The stem is the moving half of a robot crash joint. Heights count from its seat on the flange below.

- Flange: pocket 17 × 16 mm, 8 mm deep, corners 2.5 mm, turned 45°; an M10 screw reaches +2.5 mm.
- Fixed ring: 23.2 mm bore, track at +15.5 mm.
- Seven 8 mm balls, centres at +16.9 mm on a 33 mm circle from 0°. Worn balls must come out.
- Three pins end at +12.8 mm: 7 mm heads 6 mm long, 5 mm shanks 6 mm long; radius 28 mm at 124° and 356°, 35.5 mm at 240°.
- Thrust shoe: 16 mm sphere centred at +16.9 mm, under a 14 mm pin that reaches down to +12.9 mm, and whose 22 mm shoulder reaches down to +26.45 mm.
- Piston above: 84 mm bore, roof at +29.95 mm, 27.95 mm inside 44 mm diameter.

It takes 4.7 kN of thrust, 80 N m of tilt and 160 N m of twist, tilts 7°, and must never pull through the ring. 400 a year.

Tempered 42CrMo4 needs no hardening after machining, so the bores stay true. The stem is turned, milled in two set-ups and blackened.

A 22 mm neck leaves 0.6 mm a side in the ring. Its weakest section is a tube, 22 by 17 mm, beside the well for the thrust pin: 160 N m gives 119 MPa in shear, and 80 N m gives 119 MPa in bending. The tenon below it is weaker in twist: 160 N m gives a solid 17 by 16 mm section 175 MPa in shear, and the bore for the M10 screw makes that about 190 MPa, half of the 375 MPa at which the steel yields in shear.

The disc is 80 mm across, just enough for the outer pin's 8 mm spot face, and far too large for the ring's bore. Its underside starts 0.85 mm above the track and rises outward by 8°, so it clears the track in a 7° tilt.

Balls are pressed into 7.97 mm pockets, with 3 mm holes behind for driving them out. Spot faces back the pins' heads. A rectangular tenon carries the twist into the flange.

CAD program (build123d, mm):

```python
"""Stem; z = 0 is its seat on the flange. Heights that end in _Z count from the tool's face, 30.5 mm below that seat."""

from math import cos, radians, sin, tan
from build123d import *

STOP_TILT = 7  # the tilt is stopped just short of this angle, and the stem clears its neighbours up to it
PIVOT_Z = 47.4  # centre of tilt, level with the balls, so that a tilt doesn't push the piston sideways
EDGE = 0.3
CHAMFER = 0.5
LEAD_IN = 1
PITCH = {3: 0.5, 6: 1, 8: 1.25, 10: 1.5}
TAP_DRILL = {3: 2.5, 6: 5, 8: 6.8, 10: 8.5}
DRILL_POINT = 140
REAM_STOCK = 0.2
REAM_RUNOUT = 1
PRESS = 0.03  # interference of the larger dowels, balls, riders, bush, guide pin and tenon
DOWEL_ANGLE = 45
HUB_Z = 18.5
BALL_D, BALLS, BALL_CIRCLE_D = 8, 7, 33
BALL_RISE = 1.4  # of the centres over the track
TRACK_Z = PIVOT_Z - BALL_RISE
RIDER_D, RIDER_L = 5, 12
RIDER_HEAD_L = 6
RIDER_SPOT_D = 8
RIDERS = [(28, 124, 13.4), (28, 356, 13.4), (35.5, 240, 15.2)]  # the pins: radius, angle, and a size of the fixed ring that the stem doesn't use
RIDER_Z = PIVOT_Z - BALL_D / 2 - 0.1
FOOT_T = 12
MORTISE_L, MORTISE_W, MORTISE_CORNER, MORTISE_DEPTH = 17, 16, 2.5, 8
STEM_SCREW = 10
STEM_THREAD_DEPTH = 12.6
STEM_Z = HUB_Z + FOOT_T
STEM_D, STEM_ROOT = 22, 1
TENON_L = MORTISE_DEPTH - 0.3
DISC_D, DISC_FLAT_D, DISC_GAP, DISC_RISE = 80, 42, 0.85, 8  # the underside rises outward, and clears the track in any tilt
STEM_L = TRACK_Z + DISC_GAP - STEM_Z
STEM_H = RIDER_Z + RIDER_L - STEM_Z  # the riders' shanks end flush
RIDER_SPOT_H = RIDER_Z + RIDER_HEAD_L - STEM_Z
PIVOT_H = PIVOT_Z - STEM_Z
WELL_D, WELL_DROP = 17, 5.2  # room for the guide pin, down to this far under the pivot
BALL_POCKET_POINT, BALL_POCKET_EDGE, BALL_VENT_D = 118, 0.2, 3
BALL_POCKET_TIP = PIVOT_H - STEM_L + BALL_D / 2 / sin(radians(BALL_POCKET_POINT / 2))
BALL_POCKET_DEPTH = BALL_POCKET_TIP - (BALL_D - REAM_STOCK) / 2 / tan(radians(BALL_POCKET_POINT / 2)) - REAM_RUNOUT
SOCKET_SPHERE_D = 16
DOWN = (Align.CENTER, Align.CENTER, Align.MAX)


def polar(radius, angle, z=0):
    return radius * cos(radians(angle)), radius * sin(radians(angle)), z


def spaced(count, first=0):
    return [first + k * 360 / count for k in range(count)]


def circle_of(diameter, angles, z=0, below=False):
    """Places on a circle about the axis; for features that enter from below, turned over."""
    return [Location(polar(diameter / 2, angle, z), (180 * below, 0, 0)) for angle in angles]


def chamfered(corners):
    """The points of an outline whose corners are (r, z) or (r, z, chamfer)."""
    points = []
    for k, (r, z, *size) in enumerate(corners):
        if not size:
            points.append((r, z))
            continue
        for other in (corners[k - 1], corners[(k + 1) % len(corners)]):
            step = (Vector(*other[:2]) - Vector(r, z)).normalized() * size[0]
            points.append((r + step.X, z + step.Y))
    return points


def half_section(corners):
    with BuildSketch(Plane.XZ) as section:
        Polygon(*chamfered(corners), align=None)
    return section.sketch


def hole_cutter(steps, mouth=EDGE, point=DRILL_POINT):
    """A hole down from z = 0 in steps of (diameter, depth), with a chamfered mouth and the drill's point."""
    first, (last, bottom) = steps[0][0] / 2, steps[-1]
    corners, top = [(0, 0), (first + mouth, 0)], mouth
    for diameter, depth in steps:
        corners += [(diameter / 2, -top), (diameter / 2, -depth)]
        top = depth
    corners.append((0, -bottom - last / 2 * tan(radians(90 - point / 2))))
    with BuildPart() as cutter:
        revolve(half_section(list(dict.fromkeys(corners))), Axis.Z)
    return cutter.part


def drill_depth(thread, depth):
    return depth + 1.6 * PITCH[thread]


def tapped_hole(thread, depth, point=DRILL_POINT):
    return hole_cutter([(thread, depth), (TAP_DRILL[thread], drill_depth(thread, depth))], point=point)


def rider_places(z, below=False):
    return [Location(polar(radius, angle, z), (180 * below, 0, 0)) for radius, angle, _ in RIDERS]


BALL_ANGLES = spaced(BALLS)
STOP_SLOPE = tan(radians(STOP_TILT))
STEM_SECTION = [
    (0, 0),
    (STEM_D / 2, 0),
    (STEM_D / 2, STEM_L),
    (DISC_FLAT_D / 2, STEM_L),
    (DISC_D / 2, STEM_L + (DISC_D - DISC_FLAT_D) / 2 * tan(radians(DISC_RISE)), CHAMFER),
    (DISC_D / 2, STEM_H, LEAD_IN),
    (WELL_D / 2 + (STEM_H - PIVOT_H) * STOP_SLOPE, STEM_H, CHAMFER),
    (WELL_D / 2, PIVOT_H),
    (WELL_D / 2, PIVOT_H - WELL_DROP),
    (0, PIVOT_H - WELL_DROP),
]

with BuildPart() as stem:
    with BuildSketch(Plane.XZ) as section:
        Polygon(*chamfered(STEM_SECTION), align=None)
        fillet(section.vertices().sort_by_distance((STEM_D / 2, STEM_L))[0], STEM_ROOT)
    revolve(axis=Axis.Z)
    with Locations((0, 0, PIVOT_H)):
        Sphere(SOCKET_SPHERE_D / 2, mode=Mode.SUBTRACT)
    # tenon that carries the twist, and its thread
    with BuildSketch():
        RectangleRounded(MORTISE_L + PRESS, MORTISE_W + PRESS, MORTISE_CORNER + PRESS / 2, rotation=DOWEL_ANGLE)
    extrude(amount=-TENON_L)
    with Locations(Location((0, 0, -TENON_L), (180, 0, 0))):
        add(tapped_hole(STEM_SCREW, STEM_THREAD_DEPTH, point=180), mode=Mode.SUBTRACT)
    # ball pockets, open at the back so that a worn ball can be driven out
    with Locations(circle_of(BALL_CIRCLE_D, BALL_ANGLES, STEM_L, below=True)):
        steps = [(BALL_D - PRESS, BALL_POCKET_DEPTH), (BALL_D - REAM_STOCK, BALL_POCKET_DEPTH + REAM_RUNOUT)]
        add(hole_cutter(steps, BALL_POCKET_EDGE, BALL_POCKET_POINT), mode=Mode.SUBTRACT)
        Hole(BALL_VENT_D / 2, STEM_H - STEM_L)
    # holes for the riders, and spot faces for their heads
    with Locations(rider_places(RIDER_SPOT_H)):
        Cylinder(RIDER_SPOT_D / 2, RIDER_HEAD_L, align=DOWN, mode=Mode.SUBTRACT)
    with Locations(rider_places(RIDER_SPOT_H, below=True), rider_places(STEM_H)):
        CounterSinkHole(RIDER_D / 2, RIDER_D / 2 + EDGE, STEM_H - RIDER_SPOT_H, 90)

result = stem.part
```
